House the drive board of a rail trolley between two posts 180 mm apart, against the back of a 5 mm acrylic panel. From the box's centre, X across and Y up, the panel has 10 mm holes at (±78, ±64) for fixing, and windows for a 20 mm isolator at (28, 9), a 20.3 mm gland hole at (56, −32) and a 25 mm grommet at (54, 42). Its five cables form a 15 mm bundle that needs strain relief. From below enter a gland at X −45 and a 16.2 mm charging socket at X 35; from above, a gland at X −50; all 29 mm behind the panel. Up to Y −69, gusset plates on the posts' inner faces narrow the gap to 170.5 mm.

The board measures 90 × 104 mm, is centred at (−31, 0) and has holes 80 × 94 mm apart. Wires reach 47 mm from the panel. It must open for service and keep out showers. Three a year.

Six entries on three sides, board posts and a sealed rim would take many pieces in sheet metal, and three a year can't pay for a mould. Sintered PA12 makes it in one.

The box is 168 × 140 × 48 mm with 2 mm walls, which leaves 6 mm to each post and, at the rounded lower corners, 2 mm to the gusset plates. Four 12 mm corner pillars take the lid's inserts from behind and 4.2 mm tapping screws from the front. Under each, a 9 mm foot as long as the panel is thick passes through it, so the screws clamp on nylon and not on acrylic.

The rim has a 4.5 mm ledge, 2 mm down, for a gasket that runs inside the screws; a 1.5 mm lip outside it stops the lid. Four bosses hold the board 8 mm from the panel. A slotted lug beside the grommet takes a cable tie. A 5 mm hole in the lowest wall drains condensation. Over a 2 mm hole, surface tension could hold nearly 15 mm of water: 4 × 0.072 N/m / (9810 N/m³ × 0.002 m). Over 5 mm it holds less than 6 mm, which stays 12 mm below the board.

CAD program (CadQuery, mm):

```python
"""Control box. The origin is its centre on the panel's back face: X to the right as seen from behind, Y up, Z away from the panel."""

import cadquery as cq

DECK_T = 5
BOX_W, BOX_H, BOX_D, BOX_WALL, BOX_CORNER = 168, 140, 48, 2, 4
PILLAR = 12
PILLARS = [(x * (BOX_W - PILLAR) / 2, y * (BOX_H - PILLAR) / 2) for x in (-1, 1) for y in (-1, 1)]
BOX_FOOT_D = 9
SEAL_W = 4
SEAL_GAP = 2
SEAL_LIP, SEAL_PLAY, RIM_H = 1.5, 0.25, 4  # the lip round a gasket stops the lid
INSERT_D, INSERT_L = 4, 6
PILOT = {2.9: 2.3, 4.2: 3.3}  # for tapping screws in PA12
ISOLATOR_AT = (28, 9)
ISOLATOR_HOLE = 20
GLAND_HOLE = 20.3
GLAND_HEIGHT = 29
BATTERY_GLAND_AT = (56, -32)
MOTOR_GLAND_X, HEAD_GLAND_X = -45, -50
CHARGE_X = 35
CHARGE_HOLE = 16.2
LEADS_AT = (54, 42)
LEADS_HOLE = 25
BOARD_W = 90
BOARD_H = 104
BOARD_X = -31
BOARD_Z = 8
BOARD_BOSS = 7
BOARD_HOLES = [(x * (BOARD_W / 2 - 5), y * (BOARD_H / 2 - 5)) for x in (-1, 1) for y in (-1, 1)]
DRAIN_D = 5  # surface tension would keep a smaller hole from draining
BUNDLE_D = 15
TIE_LEVEL = 13
LUG_W, LUG_H, LUG_BAR, LUG_SLOT = 6, 10, 3, (2, 4)
MOTOR_ENTRY, HEAD_ENTRY, CHARGE_ENTRY = (cq.Plane((x, side * BOX_H / 2, GLAND_HEIGHT), xDir=(1, 0, 0), normal=(0, side, 0))
                                         for x, side in ((MOTOR_GLAND_X, -1), (HEAD_GLAND_X, 1), (CHARGE_X, -1)))
BOX_PLAN = (BOX_W, BOX_H, PILLARS, PILLAR)


def within(plan, from_wall, from_pillar):
    """The room that stays so far from a housing's outside and from its pillars."""
    length, width, pillars, pillar = plan
    return (
        cq.Sketch()
        .rect(length - 2 * from_wall, width - 2 * from_wall)
        .push(pillars)
        .rect(pillar + 2 * from_pillar, pillar + 2 * from_pillar, mode="s")
        .reset()
        .vertices()
        .fillet(2)
    )


def tub(plan, depth):
    """A printed housing, open toward +Z. Its rim is rebated for a gasket that runs inside the screws."""
    ledge = SEAL_W + 2 * SEAL_PLAY
    housing = cq.Workplane("XY").rect(*plan[:2]).extrude(depth).edges("|Z").fillet(BOX_CORNER)
    for room, bottom, top in (
        (within(plan, BOX_WALL, 0), BOX_WALL, depth - RIM_H),
        (within(plan, SEAL_LIP + ledge, ledge), depth - RIM_H, depth),
        (within(plan, SEAL_LIP, 0), depth - SEAL_GAP, depth),
    ):
        housing = housing.cut(cq.Workplane("XY", origin=(0, 0, bottom)).placeSketch(room).extrude(top - bottom))
    return housing


box = (
    tub(BOX_PLAN, BOX_D)
    .union(cq.Workplane("XY", origin=(BOARD_X, 0, 0)).pushPoints(BOARD_HOLES).circle(BOARD_BOSS / 2).extrude(BOARD_Z))
    .cut(cq.Workplane("XY", origin=(BOARD_X, 0, 1.5)).pushPoints(BOARD_HOLES).circle(PILOT[2.9] / 2).extrude(BOARD_Z - 1.5))
    .union(cq.Workplane("XY", origin=(0, 0, -DECK_T)).pushPoints(PILLARS).circle(BOX_FOOT_D / 2).extrude(DECK_T))
    .cut(cq.Workplane("XY", origin=(0, 0, -DECK_T)).pushPoints(PILLARS).circle(PILOT[4.2] / 2).extrude(18))
    .cut(cq.Workplane("XY", origin=(0, 0, BOX_D)).pushPoints(PILLARS).circle(INSERT_D / 2).extrude(-(INSERT_L + 2)))
)

for at, hole in ((ISOLATOR_AT, ISOLATOR_HOLE), (BATTERY_GLAND_AT, GLAND_HOLE), (LEADS_AT, LEADS_HOLE)):
    box = box.cut(cq.Workplane("XY").center(*at).circle(hole / 2).extrude(BOX_WALL))

for entry, hole in ((MOTOR_ENTRY, GLAND_HOLE), (HEAD_ENTRY, GLAND_HOLE), (CHARGE_ENTRY, CHARGE_HOLE)):
    box = box.cut(cq.Workplane(entry).circle(hole / 2).extrude(-BOX_WALL))

box = box.cut(
    cq.Workplane("XZ", origin=(0, -BOX_H / 2, BOX_WALL + DRAIN_D)).circle(DRAIN_D / 2).extrude(-BOX_WALL)
)

# lug for the cable tie
lug_at = cq.Vector(LEADS_AT[0] + BUNDLE_D / 2, LEADS_AT[1], TIE_LEVEL)
lug = (
    cq.Workplane("XY", origin=lug_at)
    .box(BOX_W / 2 - LEADS_AT[0] - BUNDLE_D / 2, LUG_W, LUG_H, centered=(False, True, True))
    .cut(
        cq.Workplane("XY", origin=lug_at)
        .center(LUG_BAR + LUG_SLOT[0] / 2, 0)
        .box(LUG_SLOT[0], LUG_W, LUG_SLOT[1])
    )
)

result = box.union(lug)
```
